Body of a hand-turned release valve that lets a hydraulic ram return. It sits on the side of the cylinder.

- Datum: the cylinder's flat pad is y = 0; x along the tool, z up. The pad reaches 18 mm fore and aft and 19 mm up and down.
- Oil drillings in the pad, both 3.8 mm: pressure at x = 0, z = -4, up to 210 bar; return at x = 7, z = 7.5, without pressure.
- M5 threads in the pad at x = ±11, z = ±15.5.
- Spool: 9.99 mm, upright at x = 0, y = 13. Its slot links z = -4 and z = 7.5 on the side toward the pad. O-rings at z = -13.5 and 17; a 13.5 mm collar from z = 22 up; a clip just below z = -26.
- A 3 mm pin in the collar at z = 25 reaches 10.5 mm from the axis and must stop at 165° and 225°, counted from x toward y.
- An M8 ball detent enters from outside at z = -20.
- Outdoors; 3,000 a year.

Leakage past the spool limits how long the ram holds, so the bore is honed to 10 mm, 0.01 mm over the spool. C45 bar, 34 x 26 x 52 mm, is milled round it and zinc plated, with the bore masked.

At 210 bar the O-ring round the pressure port, 8 mm outside, lifts the block with 50 mm² x 21 MPa = 1.06 kN. Four M5 screws take 265 N each on average. Their holes leave 3.2 mm of steel beside the bore.

The return drilling lies 7 mm off the spool's axis. A pocket, 11 mm wide and 3.5 mm deep, spans both places, so no slanting hole is needed. One O-ring seals round the pocket; 1 mm of steel parts its recess from that of the pressure port.

At the top a recess, 4 mm deep, takes the collar. A sector beside it lets the pin swing 60° and stops it at both ends. The bore's mouth is widened at 30°, so the O-rings enter it uncut. The lower one must then slide past both oil ports, whose edges in the bore would shave it if left sharp. So both edges are rounded by 0.3 mm, and brushed free of burrs after honing. With the valve shut, the rounding leaves 1.0 mm of land instead of 1.2 between each port and the spool's 4 mm slot, which shortens the ram's hold by up to a quarter.

CAD program (CadQuery, mm):

```python
"""Valve block. Origin at its middle, on the spool's axis; the face toward -y lies on the cylinder."""

from math import cos, radians, sin, tan
import cadquery as cq

BLOCK_L = 34
BLOCK_T = 26
BLOCK_H = 52
SPOOL_D = 10
OIL_PORT_D = 3.8
OIL_PORT_EDGE = 0.3
PRESSURE_Z = -4
TANK_Z = 7.5
TANK_STEP = 7
TANK_POCKET_D = 11
TANK_POCKET = 3.5
TANK_SEAL_D = 14
BLOCK_SCREWS = [(x, z) for x in (-11, 11) for z in (-15.5, 15.5)]
BLOCK_EDGE = 0.4
BLOCK_SINK_D = 9
BLOCK_SINK = 6.5
PORT_SEAL_D = 8
PORT_SEAL_T = 1.15
SPOOL_COLLAR_D = 13.5
LEVER_TURN = 60
STOP_PIN_D = 3
STOP_PIN_TIP = 10.5
STOP_ANGLE = 225
STOP_SINK = 4
DETENT_Z = -20
CLEARANCE = {4: 4.5, 5: 5.5, 6: 6.6, 8: 9}


face, top = -BLOCK_T / 2, BLOCK_H / 2
front = cq.Workplane("XZ", origin=(0, face, 0))
back = cq.Workplane("XZ", origin=(0, -face, 0))

valve = (
    cq.Workplane("XY")
    .box(BLOCK_L, BLOCK_T, BLOCK_H)
    .edges("|Y")
    .chamfer(BLOCK_EDGE)
    .faces("<Y or >Y")
    .edges()
    .chamfer(BLOCK_EDGE)
)

# Spool bore, with its lead-in and the sink for the collar
bore_r, lead_r, collar_r = SPOOL_D / 2, (SPOOL_D + 1.2) / 2, (SPOOL_COLLAR_D + 0.5) / 2
floor = top - STOP_SINK
bore = (
    cq.Workplane("XZ")
    .polyline([
        (0, -top),
        (bore_r, -top),
        (bore_r, floor - (lead_r - bore_r) / tan(radians(30))),
        (lead_r, floor),
        (collar_r, floor),
        (collar_r, top),
        (0, top),
    ])
    .close()
    .revolve(360, (0, 0), (0, 1))
)
valve = valve.cut(bore)

# The stop pin swings in this sector
start, middle, end = [
    (STOP_PIN_TIP * cos(radians(a)), STOP_PIN_TIP * sin(radians(a)))
    for a in (STOP_ANGLE - LEVER_TURN, STOP_ANGLE - LEVER_TURN / 2, STOP_ANGLE)
]
swing = (
    cq.Workplane("XY", origin=(0, 0, top))
    .lineTo(*start)
    .threePointArc(middle, end)
    .close()
    .offset2D(STOP_PIN_D / 2)
    .extrude(-STOP_SINK)
)
valve = valve.cut(swing)

# Oil ports and their seals
valve = (
    valve
    .cut(front.pushPoints([(0, PRESSURE_Z), (0, TANK_Z)]).circle(OIL_PORT_D / 2).extrude(face))
    # The spool's lower O-ring slides past the ports' edges in the bore
    .edges(cq.selectors.BoxSelector(
        (-OIL_PORT_D, -bore_r, PRESSURE_Z - OIL_PORT_D),
        (OIL_PORT_D, 0, TANK_Z + OIL_PORT_D),
    ))
    .fillet(OIL_PORT_EDGE)
    .cut(front.center(0, PRESSURE_Z).circle(PORT_SEAL_D / 2).extrude(-PORT_SEAL_T))
    .cut(front.center(TANK_STEP / 2, TANK_Z).circle(TANK_SEAL_D / 2).extrude(-PORT_SEAL_T))
    .cut(front.center(TANK_STEP / 2, TANK_Z).circle(TANK_POCKET_D / 2).extrude(-TANK_POCKET))
)

# Block screws
valve = (
    valve
    .cut(back.pushPoints(BLOCK_SCREWS).circle(CLEARANCE[5] / 2).extrude(BLOCK_T))
    .cut(back.pushPoints(BLOCK_SCREWS).circle(BLOCK_SINK_D / 2).extrude(BLOCK_SINK))
)

valve = valve.cut(back.center(0, DETENT_Z).circle(8 / 2).extrude(-face))  # thread of the detent

result = valve
```
